- Sits in the middle of a spray tank's screw cap. It lets air in as the tank empties and keeps liquid in.
- It also holds the cap's rubber strap, which must turn freely as the cap is unscrewed.
- Datum: the cap's top face. The cap is 2.4 mm thick there and has a 12 mm hole.
- The strap lies on that face. It is 1.5 mm thick, with a 15.5 mm hole in a round end 28 mm across.
- A rubber duckbill valve, with a body 6.4 mm across and 4 mm long, is pressed in from below.
- Air flow: up to 5 L/min.
- Crop chemicals, sun, rinsing.
- 150 a year; fitted by hand, without tools.

At 150 a year this round piece is turned from acetal rod, which stands the chemicals.

The stem is 12.08 mm, a light press in the hole, but only over its top 1 mm. Below that it tapers by 0.6 mm, so a thumb can start it. Even 10 MPa on the press's 38 mm², with friction of 0.2, takes a push of about 75 N, and a thumb gives some 100 N; a press 2 mm long could take 150 N.

A knurled acetal nut, M10 x 1, 20 mm across and 3 mm thick, is turned finger-tight against the cap's underside and holds the vent. It is a piece of its own, and the model below leaves it out. A barb on the stem would save the nut, but a thumb can't push one home. An unslit ring, 0.9 mm larger than the hole, has to stretch the polypropylene cap by up to 7.5%. Even 10 MPa on the hole's 90 mm² makes 900 N outward; with a taper's slope of 0.32 and friction of 0.2 that takes a push of about 500 N.

From 2 mm below the cap's top face the stem has a groove, 8.4 mm across and 1.5 mm long, or the nut would jam on the thread's run-out before it met the cap. The thread goes on from there to the stem's end; about two threads hold the nut, enough for finger-tight. The valve's seat keeps a wall of at least 1.2 mm.

Above the cap a 15 mm neck, 1.8 mm high, leaves the strap 0.3 mm of play in height and 0.5 mm on the diameter. A 34 mm head covers the strap's round end.

The air hole is 2 mm. At 5 L/min the air moves at about 27 m/s, which costs roughly 1 kPa. Below it, a 6 mm seat, 4 mm deep, grips the valve's body.

The part in build123d (millimetres):

```python
"""Vent."""

from functools import cache
from build123d import *

CAP_WALL = 2.4
VENT_D = 34
VENT_STEM_D = 12
STRAP_T = 1.5


def half_section(corners, axis="Z"):
    """The half section of a round piece, from its (diameter, place along the axis) corners."""
    with BuildSketch(Plane.XZ) as section:
        Polygon(*[(d / 2, s) if axis == "Z" else (s, d / 2) for d, s in corners], align=None)
    return section.sketch


VENT_NECK, VENT_H, VENT_HOLE, VENT_END = STRAP_T + 0.3, 4, 2, -6
VENT_STEM, VENT_PRESS, VALVE_D, VALVE_SEAT = VENT_STEM_D + 0.08, -1, 6, -2  # the stem is a press down to there, and tapers below
VENT_THREAD, VENT_GROOVE_D, VENT_GROOVE = 10, 8.4, (-CAP_WALL - 1.1, 0.4 - CAP_WALL)  # M10 x 1, drawn plain, and the groove for its run-out
VENT_OUT = [(VENT_THREAD - 1.2, VENT_END), (VENT_THREAD, VENT_END + 0.6), (VENT_THREAD, VENT_GROOVE[0]), (VENT_GROOVE_D, VENT_GROOVE[0]),
            (VENT_GROOVE_D, VENT_GROOVE[1]), (VENT_STEM - 0.6, VENT_GROOVE[1]), (VENT_STEM, VENT_PRESS), (VENT_STEM, 0),
            (VENT_STEM_D + 3, 0), (VENT_STEM_D + 3, VENT_NECK),
            (VENT_D, VENT_NECK), (VENT_D, VENT_NECK + VENT_H - 1), (VENT_D - 2, VENT_NECK + VENT_H)]


@cache
def make_vent():
    """Held in the cap by a nut from below, it keeps the strap; a duckbill in its stem lets air in and no liquid out."""
    with BuildPart() as vent:
        revolve(half_section([(VENT_HOLE, VALVE_SEAT), (VALVE_D, VALVE_SEAT), (VALVE_D, VENT_END), *VENT_OUT, (VENT_HOLE, VENT_OUT[-1][1])]), Axis.Z)
    return vent.part


result = make_vent()
```
